- Foot of a robot's welded column: it joins the column to a turntable ring and carries the turning motor. Datum: the turning axis; 0° points to the rear.
- Ring below: 372 mm outside, 281 mm bore; M12 threads on a 330 mm circle at ±30, ±60, ±82, ±90, ±98, ±155 and 180°; 10 mm dowels at ±120°. A 3 mm O-ring lies in its top face, on a 290 mm circle.
- Column above: 250 mm wide, from 135 mm ahead to 160 mm behind. Its side ribs reach 205 mm from the axis.
- Motor on top, 110 mm behind the axis: pilot 110 x 6 mm, four M8 on 145 mm at 45°; its pinion, 52 mm across, hangs through.
- A fixed 60 mm cable sleeve passes up the middle, with a 60 x 75 x 8 shaft seal.
- Grease fills the space below and must not come up.
- Loads: 4,000 N m tilting, 3,700 N m turning. Needed: 200 a year.

This plate is weld base, machine seat and grease lid at once. It is laser-cut from 25 mm S235. At 435 mm across it leaves about 12 mm outside the ribs' corners for their welds.

Welding the column on will pull it. So the underside is faced afterwards, 1 mm deep, and only on a band from 276 to 374 mm that covers the ring. Seal seat and dowel holes are cut in the same clamping. Two 9 mm holes on a 410 mm circle, outside the band, hold it meanwhile.

Thirteen M12 at about 40 kN give 13 x 40 x 0.15 = 78 kN of friction, against 3,700 / 0.165 = 22 kN. The two at ±60° are sunk.

The motor sits in an 8 mm recess whose chamfered mouth takes an O-ring. Below it a 56 mm hole passes the pinion with 2 mm all round. The motor's M8 holes are blind, so grease cannot climb them.

The part in FreeCAD (millimetres):

```python
"""Column flange."""

import math
import FreeCAD as App
import Part
from FreeCAD import Vector


def ring(count, circle, start=0):
    """Points on a bolt circle."""
    return [polar(circle / 2, start + 360 * k / count) for k in range(count)]


def polar(radius, angle):
    return radius * math.cos(math.radians(angle)), radius * math.sin(math.radians(angle))


PITCH = {3: 0.5, 4: 0.7, 5: 0.8, 6: 1, 8: 1.25, 10: 1.5, 12: 1.75, 16: 2}
CLEAR = {3: 3.4, 4: 4.5, 5: 5.5, 6: 6.6, 8: 9, 10: 11, 12: 13.5, 16: 18}
SINK = {5: (9.5, 6), 6: (11, 7), 8: (15, 9), 10: (18, 11), 12: (20, 13)}
LEAD = 1  # lead-in on seats and spigots
SKIM = 1  # milled off a seat after welding
J1_SERVO = {"pilot": 110, "circle": 145, "screw": 8}
J1_PILOT_D = 280
COLUMN_SCREW_R = 165
J1_PROUD_SCREWS = [polar(COLUMN_SCREW_R, s * a) for s in (1, -1) for a in (30, 82, 90, 98, 155)] + [polar(COLUMN_SCREW_R, 180)]
J1_SUNK_SCREWS, J1_DOWELS = ([polar(COLUMN_SCREW_R, s * a) for s in (1, -1)] for a in (60, 120))
SLEEVE_D = 60
J1_MODULE = 2
WHEEL_TEETH = 86
J1_PINION_TEETH = 24
J1_MOTOR_X = J1_MODULE * (WHEEL_TEETH + J1_PINION_TEETH) / 2
RING_D = 372
FLANGE_D, FLANGE_T = 435, 25
SERVO_RECESS, PINION_HOLE = 8, 56
SEAL_D, SEAL_W = 75, 8  # shaft seal 60 x 75 x 8
O_RING_CORNER = 2  # a three-cornered seat round a pilot, for a cord of 1.5
RING_SEAT = (J1_PILOT_D - 4, RING_D + 2)  # under the flange
FLANGE_TOOLING = ring(2, 410)  # outside that seat; they hold the flange while it is faced


def spots(way, level, points=((0, 0),)):
    """Places on a face that looks along way, +Z or -Z."""
    turned = App.Rotation(Vector(1, 0, 0), 0 if way == "+Z" else 180)
    return [App.Placement(Vector(x, y, level), turned) for x, y in points]


def bore(part, places, *steps):
    """Cuts a round hole of the profile (r, depth) at each place."""
    points = [Vector(0, 0, 0)] + [Vector(r, 0, -depth) for r, depth in steps]
    if steps[-1][0]:
        points.append(Vector(0, 0, -steps[-1][1]))
    profile = Part.Face(Part.makePolygon(points + points[:1]))
    tool = profile.revolve(Vector(0, 0, 0), Vector(0, 0, 1), 360)
    return part.cut([tool.transformed(place.toMatrix()) for place in places])


def point(d, angle=140):
    """How far a drill's tip runs ahead."""
    return d / 2 / math.tan(math.radians(angle / 2))


def hole(part, places, d, depth):
    return bore(part, places, (d / 2, 0), (d / 2, depth))


def blind(part, places, d, depth):
    """A tapped hole that ends in its drill's point."""
    core, deeper = d - PITCH[d], depth + 3 * PITCH[d]
    return bore(part, places, (d / 2, 0), (d / 2, depth), (core / 2, depth), (core / 2, deeper), (0, deeper + point(core)))


def dowel_hole(part, places, d, depth):
    core = d - 0.3
    return bore(part, places, (d / 2, 0), (d / 2, depth), (core / 2, depth), (core / 2, depth + 1), (0, depth + 1 + point(core)))


def counterbore(part, places, m, depth):
    wide, sunk = SINK[m]
    return bore(part, places, (wide / 2, 0), (wide / 2, sunk), (CLEAR[m] / 2, sunk), (CLEAR[m] / 2, depth))


def seat(part, places, d, depth, lead=LEAD):
    """A bore with a lead-in."""
    return bore(part, places, (d / 2 + lead, 0), (d / 2, lead), (d / 2, depth))


def servo_screws(servo, centre=(0, 0)):
    return [(centre[0] + x, centre[1] + y) for x, y in ring(4, servo["circle"], 45)]


t, (inner, outer) = FLANGE_T, RING_SEAT
flange = Part.makeCylinder(FLANGE_D / 2, t)
flange = flange.cut(Part.makeCylinder(outer / 2, SKIM).cut(Part.makeCylinder(inner / 2, SKIM)))
flange = hole(flange, spots("+Z", t, J1_PROUD_SCREWS), CLEAR[12], t)
flange = counterbore(flange, spots("+Z", t, J1_SUNK_SCREWS), 12, t)
flange = hole(flange, spots("+Z", t, FLANGE_TOOLING), CLEAR[8], t)
flange = seat(flange, spots("+Z", t, [(J1_MOTOR_X, 0)]), J1_SERVO["pilot"], SERVO_RECESS, O_RING_CORNER)
flange = hole(flange, spots("+Z", t, [(J1_MOTOR_X, 0)]), PINION_HOLE, t)
flange = blind(flange, spots("+Z", t, servo_screws(J1_SERVO, (J1_MOTOR_X, 0))), J1_SERVO["screw"], 16)
flange = hole(flange, spots("+Z", t), SLEEVE_D + 2, t)
flange = seat(flange, spots("-Z", 0), SEAL_D, SEAL_W)
flange = dowel_hole(flange, spots("-Z", SKIM, J1_DOWELS), 10, 14)

result = flange
Part.show(result)
```
